Joins a servo motor to the strain wave gear above it, in the base of a robot arm.

- Motor, from below: 60 mm square flange, 50 mm pilot 2.5 high, four M5 screws on a 70 mm circle, driven from the motor's side. The motor has its own shaft seal.
- Gear, from above: its face lies 13 mm over the motor's. Fixed ring 110 mm across, with twelve M4 on 102 mm; these screws run on into the base below. A seal of 90 mm bore is in the ring's face. Inside 85 mm the gear's diaphragm flexes by 0.15 mm and must touch nothing.
- The gear's input accepts 0.05 mm of offset from the motor's shaft.
- Base: a 114 mm bore with a flat seat, open inside 88 mm.
- Grease must not reach the motor or the base.
- An M4 earth lug ends on the underside, beside the motor.
- Torque: 127 N m peak at the gear, 3.3 at the motor.
- 600 needed yearly.

What matters is that motor and gear share one axis. A 4 mm high rim grips the gear's 110 mm ring, and its recess is turned in one chucking with the 50 mm motor bore. With 0.02 mm of play on each diameter the offset is 0.01 + 0.01 = 0.02 mm, inside the 0.05 allowed. The outside is 113.88 mm, loose in the base, so the base has no say in the centring.

6061 bar turns well and is stiff enough at 13 mm, since the twelve screws clamp it between gear and base. Inside 85 mm the face is 1 mm lower, which frees the diaphragm. The M5 and M4 threads are blind, drilled 10 mm deep under that face, so no grease leaks through them. An O-ring groove, 2.5 wide and 1.15 deep, surrounds the motor's pilot.

CAD program (build123d, mm):

```python
"""Motor adapter."""

import math
from build123d import *

PITCH = {3: 0.5, 4: 0.7, 5: 0.8, 6: 1, 8: 1.25, 10: 1, 12: 1, 16: 1, 27: 1.5, 36: 1.5}
CLEAR = {3: 3.4, 4: 4.5, 5: 5.5, 6: 6.6, 8: 9}
LEAD_IN = 0.5  # chamfer on bores and spigots
RUN_OUT, SHORT_RUN_OUT = 3, 2  # pitches drilled past a blind thread; the short one, by a flat drill, where a grease room lies behind
ARM_MOTOR = dict(flange=60, plate=7, pilot=50, pcd=70, screw=5, shaft=14, reach=30, body=75, cap=20, core=32, shoulder=5, tap=5, brake=0)  # 400 W
J1_REDUCER = dict(ring=110, ring_l=24, ring_pcd=102, ring_screw=4, out=85, length=34, out_pcd=77, out_screw=4, out_thread=20, cavity=62, seal=66, ring_seal=90)
RING_SCREWS = 12
SEAL_CORD = 1.5
SEAL_GROOVE = (2, 1.15)
DIAPHRAGM_ROOM = 1  # only the flexspline's bolt flange bears; inside the output's diameter its diaphragm flexes by 0.15
ADAPTER_T = 13
ADAPTER_D, ADAPTER_RIM, ADAPTER_PLAY = 114, 4, 0.12  # its rim grips the reducer's ring, so the base's seat has no part in centring the motor
ADAPTER_EARTH, MOTOR_THREAD = (0, 37), 8.5  # the threads for the motor and the earth lug are blind, so that none passes a seal
MOTOR_SEAL, MOTOR_GROOVE_W = 54, 2.5  # O-ring round the motor's pilot


def ring(pcd, count, start=0, about=(0, 0)):
    return at_angles(pcd, [start + 360 * k / count for k in range(count)], about)


def at_angles(pcd, angles, about=(0, 0)):
    return [(about[0] + pcd / 2 * math.cos(math.radians(a)), about[1] + pcd / 2 * math.sin(math.radians(a))) for a in angles]


ORIGIN = [(0, 0)]
J1_RING = ring(J1_REDUCER["ring_pcd"], RING_SCREWS)
ARM_MOTOR_SCREWS = ring(ARM_MOTOR["pcd"], 4, 45)


def turned(*profile, at=ORIGIN, on=Plane.XY, mode=Mode.ADD):
    """Revolves a profile of (radius, height) about each point."""
    shape = Solid.revolve(Face(Wire.make_polygon([(r, 0, z) for r, z in profile])), 360, Axis.Z)
    with Locations(*[on.location * Pos(*p) for p in at]):
        add(shape, mode=mode)


def band(r0, r1, z0, z1):
    return (r0, z0), (r1, z0), (r1, z1), (r0, z1)


def discs(d, z0, z1, **where):
    turned(*band(0, d / 2, z0, z1), **where)


def holes(d, z0, z1, **where):
    discs(d, z0, z1, mode=Mode.SUBTRACT, **where)


def seat(d, mouth, floor, **where):
    """A bore with a lead-in at its mouth."""
    way = math.copysign(LEAD_IN, floor - mouth)
    turned((0, mouth), (d / 2 + LEAD_IN, mouth), (d / 2, mouth + way), (d / 2, floor), (0, floor), mode=Mode.SUBTRACT, **where)


def tapped(size, mouth, depth, run_out=RUN_OUT, **where):
    """A blind thread at its major diameter, drilled some pitches deeper."""
    end, core = mouth + depth, (size - PITCH[size]) / 2
    floor = end + math.copysign(run_out * PITCH[size], depth)
    turned((0, mouth), (size / 2, mouth), (size / 2, end), (core, end), (core, floor), (0, floor), mode=Mode.SUBTRACT, **where)


def seal_groove(bore, face, way, wide=SEAL_GROOVE[0]):
    middle = (bore + SEAL_CORD) / 2
    turned(*band(middle - wide / 2, middle + wide / 2, face, face + way * SEAL_GROOVE[1]), mode=Mode.SUBTRACT)


top = ADAPTER_T + ADAPTER_RIM
with BuildPart() as adapter:
    discs(ADAPTER_D - ADAPTER_PLAY, 0, top)
    chamfer(adapter.edges().filter_by(GeomType.CIRCLE), LEAD_IN)
    seat(J1_REDUCER["ring"], top, ADAPTER_T)
    holes(J1_REDUCER["out"], ADAPTER_T - DIAPHRAGM_ROOM, ADAPTER_T)
    seat(ARM_MOTOR["pilot"], 0, ADAPTER_T)
    holes(CLEAR[J1_REDUCER["ring_screw"]], 0, ADAPTER_T, at=J1_RING)
    tapped(ARM_MOTOR["screw"], 0, MOTOR_THREAD, SHORT_RUN_OUT, at=ARM_MOTOR_SCREWS)
    tapped(4, 0, MOTOR_THREAD, SHORT_RUN_OUT, at=[ADAPTER_EARTH])
    seal_groove(MOTOR_SEAL, 0, 1, MOTOR_GROOVE_W)

result = adapter.part
```
